- 4,800 a year, for the ball circuits of a linear guide.
- The piece forms the inner wall of a U-turn, where 3 mm balls pass between two rows 6.8 mm apart. Ball centres follow a radius of 3.4 mm.
- Datum: the turn's axis, and the plane of the balls.
- A plastic cap forms the outer wall. Its slot is 3.3 mm high, centred on the ball plane. A cross pocket on the turn's axis is 2.4 mm across and 6 mm long.
- The carriage's flat end passes through the turn's axis and closes the cap.
- Balls push lightly and pass at 0.25 m/s in grease.
- It is dropped in by hand, and must not be able to go in wrongly.

The balls need a smooth inner wall through half a turn, so the guide is half a pulley with its flat side against the carriage.

Its groove has a radius of 1.65 mm about the path of the ball centres, which leaves 0.15 mm round each ball. The rim ends at 2.3 mm from the axis.

The body is 3.1 mm high. Its flanks locate it in the 3.3 mm slot with 0.1 mm on each side. Two trunnions of 2.3 mm lie in the cross pocket and measure 4.8 mm over their ends, so each stays 0.6 mm clear.

That clearance has a use: the piece is gated on a trunnion's end, where up to 0.5 mm of gate may remain. The shape is symmetrical, so it fits either way up.

Across the pocket, which measures 2.4 mm, the trunnions have 0.1 mm of play. Moulding can shift each size by some 0.05 mm, so trunnions of 2.4 mm could come out up to 0.1 mm too thick for their pocket, and many guides would jam instead of dropping in. At 2.3 mm, even the tightest pair just goes together. The guide can shift by 0.05 mm, which still leaves 0.1 mm at the balls.

Moulded acetal slides well on steel, and 4,800 pieces a year repay a small mould.

The model, in OpenSCAD:

```openscad
// Return guide. The inner wall of a turn: half a pulley on two trunnions. Its flanks locate it; both trunnions end clear of the cap, so it fits either way up.

$fn = 96;

ROW_Y = 11.2;
RETURN_Y = 4.4;
BALL_WAY = 3.3;
TURN_R = (ROW_Y - RETURN_Y) / 2;
GUIDE_R = 2.3;  // the cap's pocket is 2.4 across, so that the guide drops in
GUIDE_PLAY = 0.1;
TRUNNION_D = 2.3;
TRUNNION_L = 4.8;

module guide_profile() {
    guide_h = BALL_WAY - 2 * GUIDE_PLAY;
    difference() {
        union() {
            translate([0, -guide_h / 2]) square([GUIDE_R, guide_h]);
            translate([0, -TRUNNION_L / 2]) square([TRUNNION_D / 2, TRUNNION_L]);
        }
        translate([TURN_R, 0]) circle(d = BALL_WAY);
    }
}

module guide() {
    rotate([0, 0, -90])
        rotate_extrude(angle = 180)
            guide_profile();
}

guide();
```
